A tapered fabric lampshade needs something to hold its upper edge round and to carry its weight. Datum: the shade's axis and the plane of the skin's upper edge.

- The skin is a 0.5 mm flexible cone, leaning inward at 12.9°, with an inside radius of 116.5 mm at its upper edge. It lies against the outside of this part.
- A folded fabric tape, 13 mm wide, is rolled over the edge and glued. It needs a smooth, round lip to turn over.
- Three steel spokes, 3 mm thick, support it from below at 120° spacing, joined permanently.
- Shade weight: about 0.25 kg.
- The middle must stay open, as warm air from a 150 W bulb leaves there.
- White finish; 30,000 a year.

Round wire does three jobs here: it holds the skin to a circle, gives the tape a smooth edge, and can be welded to the spokes. I choose 3 mm S235, mild enough to roll and butt weld easily, and paint it white together with the spokes.

The centreline radius is 115 mm. With half the wire's thickness outside that, the ring just touches the inside of the leaning skin. Its centre lies practically level with the skin's upper edge, so the upper half of the wire stands proud and forms the lip that the tape rolls over.

The wire is about 723 mm long before closing. Rolling it to a single radius leaves one butt weld, hidden from outside by skin and tape. Inside the ring, 227 mm stays open for the warm air, apart from the spokes.

CAD program (OpenSCAD, mm):

```openscad
// Top ring.

$fn = 96;

SHADE_D = 317.5;
WIRE_D = 3;
SHADE_TOP_D = 236;
SHADE_H = 184;
TAPE_T = 1;
SHELL_T = 0.5;
BEAD_R = (WIRE_D + SHELL_T) / 2 + TAPE_T;
TAPER = (SHADE_D - SHADE_TOP_D) / 2;
BEAD_RISE = SHADE_H - 2 * BEAD_R;
SLANT = norm([TAPER, BEAD_RISE]);
radius = SHADE_TOP_D / 2 - BEAD_R - SHELL_T / 2 * BEAD_RISE / SLANT;

rotate_extrude($fn = 360)
    translate([radius, 0])
        circle(d = WIRE_D, $fn = 96);
```
